A leaning motor shaft runs in a pair of greased ball bearings. Below them a rubber lip seal must keep the grease out of the motor. We need the ring that this seal runs on; 36 a year.

Distances are measured down the shaft from the lower face of the bearing's inner ring:
- The shaft is 70.01 in diameter from 0 to 10, and 66 from 10 to 16. An M70 × 2 thread follows from 16 to 32.
- The seal is 110 × 150 × 12 and lies from 1 to 13.
- A lock nut 12 wide, with a tab washer of 1.5, clamps the inner rings through this ring. The whole nut must sit on the thread.
- The shaft turns at up to 770 rpm, in grease.

The ring does two jobs: it gives the lip a running face, and it passes the nut's clamping force to the bearing.

I make it 15 long. With the 1.5 washer the nut then starts at 16.5 and ends at 28.5, wholly on the thread. The lip is pushed on from below, and a lip for 110 wants to start on about 104.5. The lower chamfer is therefore 2.75 deep and 5 long; one of 1, like those on the other edges, would narrow the ring only to 108. This leaves a plain land from 1 to 10, which ends well past the lip, as that sits in the seal's upper half.

The bore is 70.05, so the ring slides over the shaft with 0.04 of play and is centred by the shaft's full diameter next to the bearing.

At 770 rpm the lip rubs at π × 0.11 × 12.8 = 4.4 m/s. The land is therefore ground, on quenched and tempered 42CrMo4. That steel has only about 30 HRC, and above 4 m/s a lip wants 55, or it wears a groove and lets the grease through. So I have the land induction-hardened to at least 55 HRC before it is ground. The bore stays soft, and is finish-turned after the hardening, which can warp the ring. Both end faces are finished then too, square to the bore, as the nut clamps the bearing through them. The wall of 20 carries the clamping force easily. The ring is turned from hollow bar, which saves drilling out the core.

The model, in CadQuery:

```python
"""Seal sleeve. z runs up the shaft, and the lower face of the bearing's inner ring lies at z = 660."""

import cadquery as cq

THRUST_BEARINGS = (660, 705)
SEAL_LAND = (110, 645)  # diameter, and the ring's lower end; induction-hardened to at least 55 HRC, then ground
SEAL_SLEEVE = (*SEAL_LAND, THRUST_BEARINGS[0]), (70.05, SEAL_LAND[1], THRUST_BEARINGS[0])  # the lip seal under the pair runs on it
LIP_LEAD = (2.75, 5)  # depth and length of the lower chamfer, over which the seal's lip is pushed on
LEAD = 1.0  # lead-in on the other edges

(outside, z0, z1), (bore, _, _) = SEAL_SLEEVE

result = (
    cq.Workplane("XZ")
    .polyline([
        (outside / 2 - LIP_LEAD[0], z0),
        (outside / 2, z0 + LIP_LEAD[1]),
        (outside / 2, z1 - LEAD),
        (outside / 2 - LEAD, z1),
        (bore / 2 + LEAD, z1),
        (bore / 2, z1 - LEAD),
        (bore / 2, z0 + LEAD),
        (bore / 2 + LEAD, z0),
    ])
    .close()
    .revolve(360, (0, 0, 0), (0, 1, 0))
)
```
